Please design the distance piece between a crank and the ball of its rod end. An M10 screw passes through the ball into a thread in the crank, and clamps them with about 26 kN. The ball is 14 mm wide; its flat is a ring of 12.9 mm outside and 10.1 mm inside. The crank's hub is 38 mm across, centred 35 mm from the screw, and stands up to 2 mm above the crank's face. Once a turn the rod swings across this hub, and its locknut, 18.5 mm over the corners and centred on the rod, must pass clear. The same piece is used at the rocker's end. The cranks turn at about 10 rpm all day, in damp air. Ten per machine, 600 a year.

The length follows from the locknut. Its corner reaches 9.24 mm from the rod's axis, while the ball lifts that axis by only 7 mm. A spacer 5 mm long puts the nut 5 + 7 - 9.24 = 2.76 mm above the crank's face, so it passes the 2 mm hub with 0.76 mm to spare. At 4 mm it would strike.

The material follows from the ball's flat, which is only 51 mm² in area: 26 kN presses on it with 510 MPa. Mild steel would sink in and the screw would lose its tension, so the spacer is turned from tempered 42CrMo4 bar and blackened.

The 16 mm outside diameter spreads the same force over 119 mm² on the crank, 218 MPa. The 10.2 mm bore slips over the screw.

The model, in FreeCAD:

```python
"""Spacer M10."""

import FreeCAD as App
import Part
from FreeCAD import Vector

bolt = 10
spacer = 5


def ring(outer, bore, z0, z1):
    base = Vector(0, 0, z0)
    body = Part.makeCylinder(outer / 2, z1 - z0, base)
    return body.cut(Part.makeCylinder(bore / 2, z1 - z0, base))


outer, bore, length = round(1.5 * bolt + 0.6), bolt + 0.2, spacer  # outside, bore, length

result = ring(outer, bore, 0, length)
Part.show(result)
```
